At the hand end of each finger actuator a rigid block must be anchored to the soft wrap of a glove. Heights are from the top of the cloth. The block's base is 14 mm long and 13.6 mm wide and sits at 3 mm, with a ledge along each side at 4.3 mm that a catch can hold. From 5.9 mm up the block is 16 mm wide. A 5 mm air tube leaves its rear at 7.5 mm. Ahead of it the actuator's first fold, 17 mm in diameter about an axis at 10 mm, starts at once. A webbing strip 12 mm wide and 1 mm thick runs underneath and is sewn in. The actuator pushes the block back with up to 15 N at 10 mm height, while the strip pulls forward: a twist of 0.14 N m. Under vacuum the block is pulled forward instead, with up to 10 N at the same height. It lies on a moving hand; 100,000 a year.

A needle and thread must hold this piece to cloth, and a hard block must snap into it. TPU of 95 Shore A is soft enough to lie on the hand and for its cheeks to spread, and stiff enough to carry the load. It is to be moulded in a two-plate tool. The catches overhang a closed floor by 0.7 mm, so the piece must be stripped off the core that forms the seat, with its cheeks free to spread. If the outside narrowed toward the top, or were chamfered there, the core's half of the tool would shut the cheeks in. So it widens by 1° toward the top and has no chamfer; the other half takes the outside and opens first.

The seat is 14.2 × 13.8 mm, 0.1 mm clear all round. Catches 10.2 mm long hold the ledges, and adhesive on floor and cheeks secures the block. A rear wall 5.8 mm high backs it against the thrust, with a trough where the air tube passes. The front is open over 12 mm, because the fold hangs lower than the floor. Against the pull of the vacuum the adhesive holds the block, at less than 0.1 N/mm² on the floor alone. Above 4 mm the cheeks end with the seat. If they ran on 1.2 mm past the block, as they do below, they would bite over 0.4 mm into the fold on each side: at 5.8 mm height it is 14.7 mm wide there, and they stand 13.8 mm apart.

Underneath, a channel 12.4 mm wide and 1 mm deep stands astride the strip. Four stitch holes are spaced 10.8 mm along the foot, so the twist puts about 13 N on one pair. Their thread lies in grooves under the block.

The model, in CadQuery:

```python
"""Root foot. A cradle that is box-stitched through the strip and the cloth. Its block snaps under two catches, and is bonded to floor and cheeks."""

import cadquery as cq

CLIP_L = 7
CLIP_W = 13.6
FOOT_W, FOOT_FLOOR, FOOT_TOP, FOOT_END, FOOT_PLAY = 16.8, 3, 5.8, 1.2, 0.1
FOOT_RETURN_Y, FOOT_RETURN_TOP = 6, 4
CATCH_Z, CATCH, CATCH_END = 4.3, 0.6, 0.5
STITCH_D, STITCH_END, STITCH_W, THREAD_GROOVE = 1.3, 1.6, 7, (1.6, 0.5)
ROOT_L = 14
ROOT_WALL = 1.4
ROOT_REAR = CLIP_L / 2 - ROOT_L
ROOT_PORT_Z = 7.5
TUBE_D = 5
STRIP_T = 1
TAIL_W = 12
SLOT_PLAY = 0.2

rear, front, cheek = ROOT_REAR, CLIP_L / 2, CLIP_W / 2 + FOOT_PLAY
seat_l, middle, upright = front - rear, (front + rear) / 2, (True, True, False)
stitches = (seat_l - 2 * STITCH_END, STITCH_W)

# widest at the top: the lower half of the tool opens first, and the cheeks can spread off the core
outline = cq.Sketch().rect(seat_l + 2 * FOOT_END, FOOT_W).vertices().fillet(1)
foot = (
    cq.Workplane(cq.Plane(origin=(middle, 0, FOOT_TOP), xDir=(1, 0, 0), normal=(0, 0, -1)))
    .placeSketch(outline)
    .extrude(FOOT_TOP, taper=1)
)
floor = cq.Workplane("XY", origin=(middle, 0, FOOT_FLOOR))
foot = foot.cut(floor.box(seat_l + 2 * FOOT_PLAY, 2 * cheek, FOOT_TOP, centered=upright))

# room for the first fold of a bellows
end_x = front + FOOT_PLAY + FOOT_END
foot = foot.cut(
    cq.Workplane("XY", origin=(end_x, 0, 0)).box(2 * FOOT_END, 2 * FOOT_RETURN_Y, 2 * FOOT_TOP)
).cut(  # up here the cheeks end with the seat
    cq.Workplane("XY", origin=(end_x, 0, FOOT_RETURN_TOP)).box(2 * FOOT_END, 2 * FOOT_W, FOOT_TOP, centered=upright)
)

barb_y = CLIP_W / 2 - CATCH
catch = (
    cq.Workplane("YZ", origin=(middle, 0, 0))
    .polyline([
        (barb_y, CATCH_Z + FOOT_PLAY),
        (cheek, CATCH_Z + FOOT_PLAY),
        (cheek, FOOT_TOP),
        (barb_y, CATCH_Z + 0.5),
    ])
    .close()
    .extrude(seat_l / 2 - CATCH_END - ROOT_WALL, both=True)
)
foot = foot.union(catch).union(catch.mirror("XZ"))

# the thread lies sunk under the clip
foot = (
    foot.copyWorkplane(floor)
    .pushPoints([(-stitches[0] / 2, 0), (stitches[0] / 2, 0)])
    .slot2D(STITCH_W + THREAD_GROOVE[0], THREAD_GROOVE[0], 90)
    .cutBlind(-THREAD_GROOVE[1])
)
foot = foot.copyWorkplane(floor).rarray(*stitches, 2, 2).hole(STITCH_D)

# it stands on the wrap astride the tail of the strip, and the feed tube passes over its rear wall
foot = foot.cut(cq.Workplane("XY").box(4 * ROOT_L, TAIL_W + 2 * SLOT_PLAY, 2 * STRIP_T))
foot = foot.cut(
    cq.Workplane("YZ", origin=(rear, 0, ROOT_PORT_Z))
    .circle(TUBE_D / 2 + SLOT_PLAY)
    .extrude(2 * FOOT_END, both=True)
)

result = foot
```
